Each folding arm of the drone is locked by a screwed sleeve, and this part keeps the sleeve from unscrewing until a thumb releases it.

Datum: where the arm's axis meets the front face of the root block; x runs outward, z up. The block's flat cheek is 30 mm to one side of the axis, with two M3 holes, 6 mm deep, at x -12 and -4, z -24.5. The locked sleeve starts at x 0 and is 55 mm across, with a 1.8 mm chamfer on its mouth. Twelve pockets are cut 7.5 mm into the mouth, with floors 25.8 mm from the axis. The one beside the cheek has its stop face at z 0, with a 1.2 mm radius where it meets the floor; the flat floor runs down from there and out through the sleeve's round surface at z -9.5. Unscrewing drives the stop face downward. A hand can apply 5 N m. When tightened, the sleeve arrives from outside at 3 mm a turn and must click past by itself. Wet, dirty work; 1,600 a year.

5 N m at 26 mm radius pushes on the catch with about 190 N. A leaf loaded across its thickness would fold up, so I load it along its length, as a strut.

It is one piece of 0.46 mm stainless 301 spring steel, laser-cut and bent. An 8 mm high strip takes both screws. Beyond the block the leaf bends in by 14° at a knee, and a straight finger, 6 mm wide and 18.2 mm long, runs up to the stop face. As a pin-ended strut it buckles at π² × 190,000 × 0.0487 / 18.2² = 276 N, above the 190 N. Under load the tip can climb the pocket's corner radius to about 26.8 mm from the axis, where the push runs along the finger; that leaves 0.7 mm to the sleeve's rim.

Unloaded, the tip reaches 25.5 mm from the axis, slightly deeper than the pocket floor, so it rests there with some preload. Its outer corner is cut back 1.5 × 3 mm, and the arriving sleeve's chamfer runs under it and lifts it. Beside the finger, a 4.5 mm wide tab is bent out by 45° for the thumb. Square corners of 0.46 mm sheet can cut the thumb, so the two at the tab's end are rounded to 2 mm, and the tab's edges are deburred.

The part in CadQuery (millimetres):

```python
"""Lock pawl. Here x is the brief's x plus 105, y is up from the arm's axis, and z points out of the cheek. It lies on the block's cheek, z = 0. Its finger runs straight from the knee to the sleeve's teeth, and holds them as a strut; its tab is bent out to the thumb."""

import cadquery as cq

CLEAR = {3: 3.4, 4: 4.5, 5: 5.5, 6: 6.6}  # clearance holes
PAWL_T = 0.46
PAWL_BEND = 2
PAWL_SCREWS = [(93, -24.5), (101, -24.5)]
PAWL_EDGE = 4
PAWL_LEAF, PAWL_KNEE, PAWL_SLOPE = (106, 118), -19, 14  # from and to along the arm, the height at which it bends in, and its angle
PAWL_FINGER_W, PAWL_FINGER_L, PAWL_LEAD_IN = 6, 18.2, (1.5, 3)  # the sleeve's chamfer runs under the cut corner
PAWL_TAB_W, PAWL_TAB_AT, PAWL_TAB_ANGLE, PAWL_TAB_L = 4.5, 9.5, 45, 10  # bent out again, so far up the leaf
PAWL_TAB_ROUND = 2  # spares the thumb; the tab's edges are deburred too


def pawl_head():
    """The pawl as far as its knee."""
    (leaf_from, leaf_to), (first, middle) = PAWL_LEAF, PAWL_SCREWS[0]
    back, foot, top = first - PAWL_EDGE, middle - PAWL_EDGE, middle + PAWL_EDGE
    return (
        cq.Workplane("XY")
        .polyline([(back, foot), (leaf_to, foot), (leaf_to, PAWL_KNEE), (leaf_from, PAWL_KNEE), (leaf_from, top), (back, top)])
        .close()
        .extrude(PAWL_T)
        .edges("|Z")
        .filter(lambda e: e.Center().y < top + 0.01)
        .fillet(1.4)
        .faces(">Z")
        .workplane(origin=(0, 0, 0))
        .pushPoints(PAWL_SCREWS)
        .hole(CLEAR[3])
    )


def pawl_leaf():
    """The pawl from its knee on, flat: it forks into finger and tab."""
    (leaf_from, leaf_to), (cut_w, cut_l) = PAWL_LEAF, PAWL_LEAD_IN
    finger_to, tab_from, crotch = leaf_from + PAWL_FINGER_W, leaf_to - PAWL_TAB_W, PAWL_TAB_AT - 1
    return (
        cq.Workplane("XY")
        .polyline([(leaf_from, 0), (leaf_to, 0), (leaf_to, PAWL_TAB_AT), (tab_from, PAWL_TAB_AT), (tab_from, crotch), (finger_to, crotch), (finger_to, PAWL_FINGER_L - cut_l),
                   (finger_to - cut_w, PAWL_FINGER_L), (leaf_from, PAWL_FINGER_L)])
        .close()
        .extrude(PAWL_T)
        .edges("|Z")
        .filter(lambda e: abs(e.Center().y - crotch) < 0.01)
        .fillet(0.7)
    )


def pawl_section(x0, x1, y):
    return cq.Workplane("XZ", origin=(0, y, 0)).polyline([(x0, 0), (x1, 0), (x1, PAWL_T), (x0, PAWL_T)]).close()


knee = (0, PAWL_KNEE, -PAWL_BEND), (-1, PAWL_KNEE, -PAWL_BEND)
tab_bend = (0, PAWL_TAB_AT, PAWL_T + PAWL_BEND), (1, PAWL_TAB_AT, PAWL_T + PAWL_BEND)

tab = (
    cq.Workplane("XY", origin=(PAWL_LEAF[1] - PAWL_TAB_W, PAWL_TAB_AT, 0))
    .rect(PAWL_TAB_W, PAWL_TAB_L, centered=False)
    .extrude(PAWL_T)
    .edges("|Z and >Y")
    .fillet(PAWL_TAB_ROUND)  # the corners at the tab's end
    .rotate(*tab_bend, PAWL_TAB_ANGLE)
)
leaf = (
    pawl_leaf()
    .union(
        pawl_section(PAWL_LEAF[1] - PAWL_TAB_W, PAWL_LEAF[1], PAWL_TAB_AT)
        .revolve(PAWL_TAB_ANGLE, (0, PAWL_T + PAWL_BEND), (1, PAWL_T + PAWL_BEND))
    )
    .union(tab)
)
pawl = (
    pawl_head()
    .union(pawl_section(*PAWL_LEAF, PAWL_KNEE).revolve(PAWL_SLOPE, (0, -PAWL_BEND), (-1, -PAWL_BEND)))
    .union(leaf.translate((0, PAWL_KNEE, 0)).rotate(*knee, PAWL_SLOPE))
)

result = pawl
```
